- Holds a rotary joint of a space robot arm at right angles to the joint before it. Two a year.
- Datum: the held joint's output face and axis; depths run back. Angles round this axis start toward the previous joint, and those round the spigot start along this axis.
- Held joint: flange 166 mm at 14 mm depth, pilot 135 mm, eight M5 screws on a 151 mm circle from 22.5°. It reaches 148 mm back and is at most 117 mm wide behind its pilot.
- Rear cover: skirt 159.9 mm, 10 mm long, rim at 156 mm depth, three M3 screws at 151 mm depth, at 100°, 180° and 260°.
- Previous joint: its axis crosses at 85 mm depth. Its spigot, 107.85 mm across and 24 mm long, starts 108 mm from the held joint's axis and points toward it. Round the spigot, 12.5 mm from its root: eight M5 threads from 22.5° and four 6 mm dowels from 0°.
- A 5 mm harness and a 2 mm video cable pass from one to the other.
- Torque: 137 N·m, peak 372.

Two round seats at right angles must stay true to each other. I mill the piece from one block of 7075: the outline from both ends, then barrel and stub each turned about its own axis. A welded pair of tubes would need the same turning after welding.

The barrel is 166 mm outside with a 3 mm wall. In plain torsion the peak torque stresses it with only 372,000 / (2 x pi x 81.5² x 3) = 3 MPa. At the front it thickens to the 135 mm pilot, which gives the M5 screws 12 mm of depth.

The stub slides over the spigot with a 108 mm bore, 25 mm deep, and a 4 mm wall. Four dowels take the torque, 372 / (4 x 0.054) = 1.7 kN each, or 72 MPa on the wall; the screws only hold it on. Toward the barrel the stub widens under a cone, so the load spreads before it meets the thin wall. Its 102 mm opening leaves the harness and the video cable ample room.

The model, in build123d:

```python
"""Shoulder housing."""

import math
from dataclasses import dataclass
from build123d import *

ROTOR_BEARING = (25, 37, 7)  # 6805
BRAKE = 14
STANDOFF = 25
END_RIM = 3
WAVE_WASHER = 1
COVER_NOSE = (42, 2)
STOP_RING = (30, 1.5, 32.7)
JOINT_SCREWS = 8
LINK_FLOOR = 8


@dataclass(frozen=True)
class Joint:
    """Sizes of a joint cartridge. Its output face is z = 0, and it reaches back along -z."""
    name: str
    gear: int  # strain wave frame size
    spline: tuple  # outside, width, bolt circle
    cup: tuple  # length, boss, boss bore, bolt circle, boss thickness, screw
    bearing: tuple  # bore, outside, width
    motor: tuple  # outside, stack, end winding, air gap, rotor bore
    flange: int
    flange_circle: int
    pilot: int
    hub_circle: int
    screw: int  # in flange and spline; the hub's are one size up
    screw_lengths: tuple  # flange, spline, cup, hub
    dowel: tuple  # diameter, length
    rated: int
    peak: int

    def __post_init__(self):
        m, z = self.screw, {}
        z["z_bearing"] = -3 - m
        z["z_seat"] = z["z_bearing"] - m - 1
        z["z_spacer"] = z["z_bearing"] - self.bearing[2]
        z["z_nut"] = z["z_spacer"] - (m - 1) - self.bearing[2]
        z["z_hub_end"] = z["z_nut"] - m - 1
        z["z_spline"] = z["z_hub_end"] - 1 - (2 * m - 2)
        z["z_motor"] = z["z_spline"] - self.spline[1]
        z["z_cup"] = z["z_motor"] + self.cup[0]
        z["z_wall"] = z["z_motor"] - 2.5 - ROTOR_BEARING[2]
        z["z_stack"] = z["z_wall"] - 0.5 - self.motor[2]
        z["z_rear"] = z["z_stack"] - self.motor[1] - self.motor[2] - 1
        z["z_ring"] = z["z_rear"] + COVER_NOSE[1] - ROTOR_BEARING[2]
        z["z_washer"] = z["z_ring"] - STOP_RING[1] - WAVE_WASHER
        z["z_cover"] = z["z_rear"] - 4
        z["z_brake"] = z["z_rear"] - 9
        z["z_encoder"] = z["z_brake"] - BRAKE - 0.5
        z["z_board"] = z["z_cover"] - END_RIM - STANDOFF
        z["teeth_d"] = self.gear * 2.54
        z["inner_race"] = self.bearing[0] + 0.3 * (self.bearing[1] - self.bearing[0])
        z["outer_race"] = self.bearing[1] - 0.3 * (self.bearing[1] - self.bearing[0])
        z["hub_od"], z["hub_bore"] = self.bearing[1] - 6, self.bearing[0] - 7
        z["hub_web"] = self.screw_lengths[3] - LINK_FLOOR + 5
        self.__dict__.update(z)


SMALL = Joint("Small", 25, (85, 10, 75), (31.8, 40, 20, 30, 5.3, 6), (75, 95, 10), (60, 14, 4.5, 44, 33), 134, 120, 103, 50, 4, (16, 20, 16, 16), (6, 12), 67, 176)
LARGE = Joint("Large", 32, (110, 14, 100), (37.8, 52, 26, 40, 6.8, 8), (100, 125, 13), (70, 18, 5, 51, 40), 166, 151, 135, 76, 5, (20, 25, 20, 20), (8, 16), 137, 372)
BOOM_OD, BOOM_ID, SPIGOT = 112, 108, 25
SHEAR_PIN = (6, 12)  # four dowels, reamed at assembly, carry the torque across each screwed spigot
HOUSING_WALL = 3
SHOULDER_LENGTH, SHOULDER_AXIS, SHOULDER_STUB, SHOULDER_NECK = 156, 85, 108, 116
COVER_SKIRT = 10
COVER_SCREWS = (100, 180, 260)
CLEAR = {3: 3.4, 4: 4.5, 5: 5.5, 6: 6.6, 8: 9}
UP, DOWN = (Align.CENTER, Align.CENTER, Align.MIN), (Align.CENTER, Align.CENTER, Align.MAX)


def polar(radius, degrees):
    return radius * math.cos(math.radians(degrees)), radius * math.sin(math.radians(degrees))


def on_circle(circle, count, z=0, start=0):
    """Places on a bolt circle, looking along +z."""
    return [Pos(*polar(circle / 2, start + 360 * k / count), z) for k in range(count)]


def radial(diameter, z, angles):
    """Places on a barrel, looking outward."""
    return [Rot(0, 0, a) * Pos(diameter / 2, 0, z) * Rot(0, 90, 0) for a in angles]


def holes(places, diameter, depth):
    """Holes sunk from each place, against the way it looks."""
    with Locations(*places):
        Cylinder(diameter / 2, depth, align=DOWN, mode=Mode.SUBTRACT)


def section(points, edge=0.3, plane=Plane.XZ):
    """Half section of a turned piece from (diameter, z) points; its square outside corners are broken by edge."""
    p = [Vector(d / 2, z) for d, z in points]
    sense = sum(a.cross(b).Z for a, b in zip(p, p[1:] + p[:1]))
    outline = []
    for before, here, after in zip(p[-1:] + p, p, p[1:] + p[:1]):
        a, b = here - before, after - here
        square = abs(a.normalized().dot(b.normalized())) < 0.1
        if edge and square and here.X > 0 and a.cross(b).Z * sense > 0 and min(a.length, b.length) > 2.4 * edge:
            outline += [here - a.normalized() * edge, here + b.normalized() * edge]
        else:
            outline.append(here)
    return plane * Face(Wire.make_polygon(outline if sense > 0 else outline[::-1]))


def steps(*rows):
    """(diameter, from z, to z) rows as section points."""
    return [(d, z) for d, *span in rows for z in span]


EIGHT, FOUR = [22.5 + 45 * k for k in range(8)], [90 * k for k in range(4)]
ALONG_X = Plane(origin=(0, 0, 0), x_dir=(0, 1, 0), z_dir=(0, 0, -1))  # a section's z runs along +x


def flange_holes(j, z):
    return on_circle(j.flange_circle, JOINT_SCREWS, z, 22.5)


def barrel_blank(od, top, bottom, stub, width):
    """A housing as milled: a barrel about z, with a block along +x from which its stub is turned."""
    with BuildPart() as blank:
        with BuildSketch(Plane.XY.offset(top)) as outline:
            Circle(od / 2)
            Rectangle(stub, width, align=(Align.MIN, Align.CENTER))
            fillet(outline.vertices().filter_by(lambda v: 1 < v.X < stub - 1), 12)
        extrude(amount=bottom - top)
    return blank.part


ELBOW_BORE, SHOULDER_BORE, CORNER_BORE = (d - 2 * HOUSING_WALL for d in (SMALL.flange, LARGE.flange, BOOM_OD))
SHOULDER_BLANK = (LARGE.flange, LARGE.z_seat, -SHOULDER_LENGTH, SHOULDER_STUB, SHOULDER_NECK + 4)
SHOULDER_STUB_SECTION = [(222, 0), (222, 43), (146, 84), *steps((SHOULDER_NECK, 84, SHOULDER_STUB), (BOOM_ID, SHOULDER_STUB, SHOULDER_STUB - SPIGOT), (102, SHOULDER_STUB - SPIGOT, 56)), (0, 56), (0, 0)]


def stub_waste(points, axis_z):
    """What the lathe takes off a blank, about the stub's axis."""
    with BuildPart() as waste:
        with Locations(Pos(0, 0, axis_z) * Rot(0, 90, 0)):
            Cylinder(150, 150, align=UP)
        revolve(Pos(0, 0, axis_z) * section(points, 0.5, ALONG_X), Axis((0, 0, axis_z), (1, 0, 0)), mode=Mode.SUBTRACT)
    return waste.part


def barrel_room(j, bore, length):
    return section([(0, j.z_seat + 1), (j.pilot + 3, j.z_seat + 1), (j.pilot, j.z_seat - 0.5), (j.pilot, j.z_seat - 2 * j.screw - 2), (bore, j.z_seat - 2 * j.screw - 2), (bore, -length), (0, -length)], 0)


def cover_screws(od, length):
    return radial(od, COVER_SKIRT / 2 - length, COVER_SCREWS)


def stub_screws(axis_z, od, x, angles=EIGHT):
    return [Pos(0, 0, axis_z) * Rot(0, 90, 0) * place for place in radial(od, x, angles)]


def shoulder_screws(angles=EIGHT):
    return stub_screws(-SHOULDER_AXIS, SHOULDER_NECK, SHOULDER_STUB - SPIGOT / 2, angles)


with BuildPart() as housing:
    add(barrel_blank(*SHOULDER_BLANK))
    revolve(barrel_room(LARGE, SHOULDER_BORE, SHOULDER_LENGTH), Axis.Z, mode=Mode.SUBTRACT)
    add(stub_waste(SHOULDER_STUB_SECTION, -SHOULDER_AXIS), mode=Mode.SUBTRACT)
    holes(flange_holes(LARGE, LARGE.z_seat), LARGE.screw, 2 * LARGE.screw + 2)
    holes(cover_screws(LARGE.flange, SHOULDER_LENGTH), CLEAR[3], HOUSING_WALL + 1)
    holes(shoulder_screws(), CLEAR[5], 5)
    holes(shoulder_screws(FOUR), SHEAR_PIN[0], 5)

result = housing.part
```
